On top of a servo motor, a connector box 30 mm wide is closed by this part over a flat gasket 1 mm thick. Stops 5.3 mm across on the box, round the screws, carry the part and leave the gasket 0.8 mm. Taking the box's rear face as datum, a wall 7 mm thick at its top, and 7.26 mm at the level of the part's seat, rises 4.9 mm above that seat, and the box ends at 40 mm. Four M3 button-head screws, at 14 and 35 mm and 10 mm either side of the middle, clamp the part, gasket and box to the motor, and must also earth it. The motor is painted, hosed down and made 12,000 times a year.

The lid has to match the box, stay flat over a gasket and conduct to its screws. A380 die casting gives the shape with its holes in it.

- It starts at 7.5 mm, 0.24 mm clear of the wall at the seat and 0.7 mm at the wall's top, as both have draft, and runs to 40 mm, with a nose 10 mm wide that stands out a further 1.5 mm.
- It is 5 mm thick at the wall, level with the wall's top to 0.1 mm, and slopes to about 3.2 mm at the far end, so water runs off.
- The screw seats are cast at 3.1 mm of metal and open to the sides, so they drain too. The spot faces in them go 0.3 mm deeper, to 2.8 mm, and would keep a ring of water 0.4 mm wide round each head. Sealant must fill that ring once the screws are tight.
- Each seat is spot faced to 6.5 mm after the lid is painted. The 5.7 mm heads then bear on bare metal and earth the lid.
- The holes are cored with draft and still clear an M3 screw at their narrow end, so nothing is drilled.

The part in build123d (millimetres):

```python
"""Box lid."""

import functools
import math
from build123d import *

CLEAR_D = {2.5: 2.9, 3: 3.4, 4: 4.5, 6: 6.6}
BOX_W = 30
BOX_L = 40
BOX_R = 2.5
BOX_HEAD = 7
BOX_SCREWS = [(x, y) for x in (-10, 10) for y in (14, 35)]
LID_REAR, LID_FRONT, LID_SEAT, LID_SINK_D, LID_SPOT_D, LID_NOSE_W, LID_NOSE = 5, 3.2, 2.8, 8.4, 6.5, 10, 1.5
ABOVE = (Align.CENTER, Align.CENTER, Align.MIN)


def outline(points, plane=Plane.XY):
    """A face through the points; a third number rounds that corner."""
    with BuildSketch(plane) as face:
        with BuildLine():
            Polyline(*[p[:2] for p in points], close=True)
        make_face()
        for x, y, r in (p for p in points if len(p) > 2):
            fillet(face.vertices().sort_by_distance((x, y, 0))[0], r)
    return face.sketch


def on(z, places, down=False):
    """Places on the plane at z; down turns them over, for holes that enter from below."""
    return [Location((x, y, z), (180 * down, 0, 0)) for x, y in places]


def box_points(start):
    return [(-BOX_W / 2, start, 1), (BOX_W / 2, start, 1), (BOX_W / 2, BOX_L, BOX_R), (-BOX_W / 2, BOX_L, BOX_R)]


LID_FROM = BOX_HEAD + 0.5
SPOT_STOCK = 0.3


@functools.cache
def lid_casting():
    seat = LID_SEAT + SPOT_STOCK
    with BuildPart() as casting:
        with BuildSketch() as plan:
            add(outline(box_points(LID_FROM)))
            with Locations((0, BOX_L - 2)):
                RectangleRounded(LID_NOSE_W, 4 + 2 * LID_NOSE, LID_NOSE)
        extrude(amount=LID_REAR, taper=3)
        extrude(outline([(LID_FROM - 1, LID_REAR + 0.05), (BOX_L + LID_NOSE, LID_FRONT), (BOX_L + LID_NOSE, LID_REAR + 1), (LID_FROM - 1, LID_REAR + 1)], Plane.YZ), amount=BOX_W, both=True, mode=Mode.SUBTRACT)
        with BuildSketch(Plane.XY.offset(LID_REAR + 0.5)):  # the screws' seats open to the sides, and the front ones to the front
            for x, y in BOX_SCREWS:
                ahead = 5 * (y > BOX_L / 2)
                with Locations((x + math.copysign(5, x), y + ahead)):
                    RectangleRounded(LID_SINK_D + 11.6, LID_SINK_D + 2 * ahead, LID_SINK_D / 2 - 0.1)
        extrude(amount=seat - LID_REAR - 0.5, taper=10, mode=Mode.SUBTRACT)
        with BuildSketch(Plane.XY.offset(seat)):
            with Locations(BOX_SCREWS):
                Circle(CLEAR_D[3] / 2 + 0.15)
        extrude(amount=-seat, taper=3, mode=Mode.SUBTRACT)
    return casting.part


with BuildPart() as lid:
    add(lid_casting())
    with Locations(on(LID_SEAT, BOX_SCREWS)):
        Cylinder(LID_SPOT_D / 2, LID_REAR, align=ABOVE, mode=Mode.SUBTRACT)

result = lid.part
```
